When a robot's tool shaft reaches its lowest point, a collar on it must land on something that stands still, not on the spinning ball nut beneath. Heights are from the plate that holds the nut. A fixed ring, 48 mm across, stands 8 mm up; the turning sleeve, 38 mm across, reaches 22 mm; the shaft is 20 mm thick. The collar must stop at 33 mm, on a urethane washer of 22 × 30 mm, 6 mm thick. The plate has four M3 threads on a 59 mm circle, at 60° and 120° from the nose on both sides. Toward the nose the cover slopes down, from 13 mm high at 17 mm ahead of the axis; there, only the space within 23 mm of the axis is free all the way up. The drive can press with 600 N. It is dry inside, and 1,500 are needed yearly.

A stepped tube over the nut carries the drive's push down to the plate. All its fits are round, so it is turned from 6061-T6 bar, and only the flat and the screw holes are milled.

The lower bore, 48 mm, centres the cap on the fixed ring. Above it the bore is 40 mm, 1 mm clear of the turning sleeve, and a 5 mm thick top with a 22 mm hole lets the shaft through. The cap is 28.5 mm high and the washer sits 1.5 mm deep in it, so the collar lands at 33 mm.

The shoulder over the fixed ring is 52 mm across and would hit the cover's slope. A flat 17 mm from the axis removes it there, and opens the 2 mm wall at that side. About four fifths of the upper tube remains, some 210 mm², so 600 N gives 3 MPa.

The top works much harder, in bending. A cut through the axis and the middle of the flat leaves 15 mm of its width, 3.5 mm thick under the washer: a section modulus of 31 mm³. On each side of that cut, 300 N comes down some 8 mm away and is borne by the tube some 15 mm away. These 2,100 N mm give about 70 MPa, and 6061-T6 yields at some 240 MPa, so the top holds the drive's push.

It does not hold a strike at full speed. A 7 kg load at 1.6 m/s brings 9 J; stopped within 3 mm, half the washer's thickness, that is 3 kN on average, five times the push, and the top would bend. The controller's limits and braking must slow the shaft before it meets the stop.

CAD program (build123d, mm):

```python
"""Stop cap. Stands still over the turning ball nut, and carries the bumper on which the upper collar lands. Its flat clears the cover's nose."""

import math
from collections import namedtuple
from build123d import *

STROKE = 200
OVERTRAVEL = 5  # from each end of the stroke to its buffer
OUTER_Z = 241
QUILL_Z = 69
LEAD_IN = 0.5
RIM = 55
SPLINE_SEAT = 7
QUILL_D = 20
QUILL_LONG = 410
QUILL_END = 30
NUT_BODY = 48
NUT_FLANGE = 64
NUT_SLEEVE = 38
Nut = namedtuple("Nut", "body length nose circle")  # from the flange's seat; nose: the pulley's end
SPLINE_NUT, BALL_NUT = Nut(19, 59, 15, 30), Nut(16, 45, 15, 31)
NUT_PLATE_LEG = 10
NUT_PLATE_THICK = 8
NUT_PLATE_RADIUS = 34
STOP_THICK = 12
CUSHION_D, CUSHION, BUMPER_HIGH, BUMPER_SUNK = 30, 3, 6, 1.5
CAP_FLANGE, CAP_WALL, CAP_LIP, CAP_GAP, CAP_CIRCLE, CAP_FLAT = 4, 2, 5, 1, 59, 17  # the stop cap, and its room round what turns
CLEAR = {2: 2.2, 3: 3.4, 4: 4.5, 5: 5.5, 8: 9}
DRILL_POINT = 140


def polar(radius, angle, centre=(0, 0)):
    return centre[0] + radius * math.cos(math.radians(angle)), centre[1] + radius * math.sin(math.radians(angle))


def both(*spots):
    """The spots on either side of the X axis."""
    return [(x, side * y) for x, y in spots for side in (1, -1)]


def lean(height, draft):
    return height * math.tan(math.radians(draft))


def turned(*outline):
    """A body of revolution about Z, from radii and heights."""
    section = Face(Wire.make_polygon([(r, 0, z) for r, z in outline]))
    return Solid.revolve(section, 360, Axis.Z)


Holes = namedtuple("Holes", "name plane spots d depth through pitch sink edge", defaults=(True, 0, None, 0))


def top(z):
    return Plane.XY.offset(z)


def drilled_depth(holes):
    return holes.depth + 3 * holes.pitch


def drill(*patterns):
    """Cuts the patterns from the part that is being built."""
    for holes in patterns:
        r, core = holes.d / 2, (holes.d - holes.pitch) / 2
        mouth = [(holes.sink[0] / 2, 0), (holes.sink[0] / 2, -holes.sink[1]), (r, -holes.sink[1])] if holes.sink else [(r, 0)]
        if holes.edge:
            mouth[:1] = [(mouth[0][0] + holes.edge, 0), (mouth[0][0], -holes.edge)]
        deep = drilled_depth(holes)
        step = [(core, -holes.depth), (core, -deep)] if holes.pitch else []
        floor = [(0, -holes.depth)] if holes.through else [*step, (0, -deep - lean(core, 90 - DRILL_POINT / 2))]
        cutter = turned((0, 0), *mouth, (r, -holes.depth), *floor)
        add([holes.plane * Pos(*spot) * cutter for spot in holes.spots], mode=Mode.SUBTRACT)


NUT_PLATE_HIGH = NUT_PLATE_LEG + NUT_PLATE_THICK
CAP_SPOTS = both(polar(CAP_CIRCLE / 2, 60), polar(CAP_CIRCLE / 2, 120))
QUILL_FOOT = QUILL_Z - OUTER_Z
RAISE = (SPLINE_SEAT + SPLINE_NUT.nose - SPLINE_NUT.length) - (QUILL_FOOT + QUILL_END + STOP_THICK + CUSHION)
LOWER = RAISE - STROKE - 2 * OVERTRAVEL
CAP_HIGH = QUILL_FOOT + QUILL_LONG - STOP_THICK + LOWER - BUMPER_HIGH + BUMPER_SUNK - RIM - NUT_PLATE_HIGH
CAP_BORE = QUILL_D + 2 * CAP_GAP
CAP_HOLES = Holes("screws", top(CAP_FLANGE), CAP_SPOTS, CLEAR[3], CAP_FLANGE)


def stop_cap_outlines():
    """Radii and heights of the outside and the bumper's seat, from the top, and of the inside, from the flange."""
    pilot, room, step, floor = NUT_BODY / 2, NUT_SLEEVE / 2 + CAP_GAP, BALL_NUT.body - NUT_PLATE_THICK + CAP_GAP, CAP_HIGH - BUMPER_SUNK
    outside = [(room + CAP_WALL - LEAD_IN, CAP_HIGH), (room + CAP_WALL, CAP_HIGH - LEAD_IN), (room + CAP_WALL, step + CAP_WALL + 1), (pilot + CAP_WALL, step + CAP_WALL),
               (pilot + CAP_WALL, CAP_FLANGE), (NUT_PLATE_RADIUS, CAP_FLANGE), (NUT_PLATE_RADIUS, 0)]
    seat = [(CUSHION_D / 2, CAP_HIGH), (CUSHION_D / 2, floor), (CAP_BORE / 2, floor)]
    inside = [(pilot + LEAD_IN, 0), (pilot, LEAD_IN), (pilot, step), (room, step), (room, CAP_HIGH - CAP_LIP), (CAP_BORE / 2, CAP_HIGH - CAP_LIP)]
    return outside, seat, inside


outside, seat, inside = stop_cap_outlines()
with BuildPart() as cap:
    add(turned(*outside, *inside, *seat[::-1]))
    with Locations((CAP_FLAT, 0, CAP_FLANGE)):
        Box(NUT_BODY, NUT_FLANGE, CAP_HIGH, align=(Align.MIN, Align.CENTER, Align.MIN), mode=Mode.SUBTRACT)
    drill(CAP_HOLES)

result = cap.part
```
